Two wheels of a cylinder truck turn on this part. Datum is its middle.

It lies in a fixed tube, 322 mm long with a 16.2 mm bore. Outside each end of the tube come a 2 mm washer, a wheel hub 63.5 mm long with a 16 mm bore, and another 2 mm washer. Standard 3.2 mm cotter pins keep everything on, and the part itself is held endways only by them. Allow 0.4 mm at each face of each washer so that the wheels run freely.

Each wheel carries 492 N at its centre, 34.6 mm beyond the tube's end. Nothing may reach further than 275 mm from the middle. The truck meets door sills and rain, and the wheels must come off with hand tools. We make 500 trucks a year.

The wheel bore suggests standard 5/8 in bright bar: 15.875 mm leaves 0.125 mm in the hub and about 0.3 mm in the tube, so the diameter needs no turning.

Bending at the tube's end is 492 × 34.6 = 17 N·m, or 43 MPa on 393 mm³. I choose C45, whose yield is several times that, to leave room for knocks on sills.

The bar is sawn to 475 mm, faced and chamfered 1 mm at both ends so that it enters the tube and hubs easily. A 3.6 mm cross hole near each end takes the cotter pin. The holes are 231.7 mm from the middle: half the tube, both washers and the hub come to 228.5 mm, the four gaps add 1.6 mm, and half the pin another 1.6 mm. Beyond each hole, 4 mm of metal is left to the end face. Both holes are drilled in a jig, and the rod is then painted, thinly, so that the hubs still slide on.

CAD program (OpenSCAD, mm):

```openscad
// Axle rod.

$fn = 96;

WHEEL_W = 63.5;
AXLE_D = 15.875;
AXLE_L = 475;
AXLE_CHAMFER = 1;
CHANNEL_L = 322;
WASHER_T = 2;
END_PLAY = 0.4;  // at each face of each washer
COTTER_D = 3.2;
COTTER_HOLE = 3.6;
HUB_TO_WASHER = WHEEL_W / 2 + END_PLAY + WASHER_T / 2;
WHEEL_Y = CHANNEL_L / 2 + END_PLAY + WASHER_T / 2 + HUB_TO_WASHER;
COTTER_Y = WHEEL_Y + HUB_TO_WASHER + WASHER_T / 2 + END_PLAY + COTTER_D / 2;

module rod() {
    r = AXLE_D / 2;
    z = AXLE_L / 2;
    rotate_extrude()
        polygon([
            [0, -z],
            [r - AXLE_CHAMFER, -z],
            [r, -z + AXLE_CHAMFER],
            [r, z - AXLE_CHAMFER],
            [r - AXLE_CHAMFER, z],
            [0, z]
        ]);
}

module cotter_holes() {
    for (z = [COTTER_Y, -COTTER_Y])
        translate([0, 0, z])
            rotate([0, 90, 0])
                cylinder(h = 2 * AXLE_D, d = COTTER_HOLE, center = true);
}

difference() {
    rod();
    cotter_holes();
}
```
